Propeller guards on a camera drone are open cages, and slim uprights hold each cage's rings 37 mm, face to face, from a rail at mid-height. Ring and rail are both 3 mm plate with 3.2 mm holes at 97 mm from the rotor's axis, while the blade tips sweep past at 89 mm. An upright may have to carry a motor's full 19 N thrust along its length as well as knocks from the side, outdoors in dry weather, and with 24 to a craft we need 960 a year.

At 960 a year the part should be almost raw stock, so I saw 5 mm 6061-T6 bright bar to 37 mm, tap both ends M3 and anodise it black.

The diameter comes from the thread: 5 mm leaves a 1 mm wall round an M3, where 4 mm bar would leave half that. At this size the post still clears the blade tips by more than 5 mm. The pull is no issue, since 19 N on the 12.6 mm² left at the thread is 1.5 MPa.

Threads are 8 mm deep in holes drilled to 10.5, so an M3 x 10 screw through the 3 mm ring engages 7 mm without bottoming. The two ends are alike, so a post can't be fitted the wrong way up. Small 0.3 mm chamfers take off the saw's burr.

The model, in CadQuery:

```python
"""Cage post."""

import cadquery as cq

M3 = 3
M3_CORE = 2.5
DRILL_POINT = 0.3                   # length of a 118 degree point, in diameters
POST_D, POST_CHAMFER = 5, 0.3
CAGE_POST = 37
POST_THREAD, POST_DRILL = 8, 10.5
length = CAGE_POST

r, tip = POST_D / 2, POST_DRILL + DRILL_POINT * M3_CORE
end = [(0, tip), (M3_CORE / 2, POST_DRILL), (M3_CORE / 2, POST_THREAD), (M3 / 2, POST_THREAD), (M3 / 2, 0),
       (r - POST_CHAMFER, 0), (r, POST_CHAMFER)]
post = (
    cq.Workplane("XZ")
    .polyline(end + [(x, length - z) for x, z in reversed(end)])
    .close()
    .revolve(360, (0, 0), (0, 1))
)

result = post
```
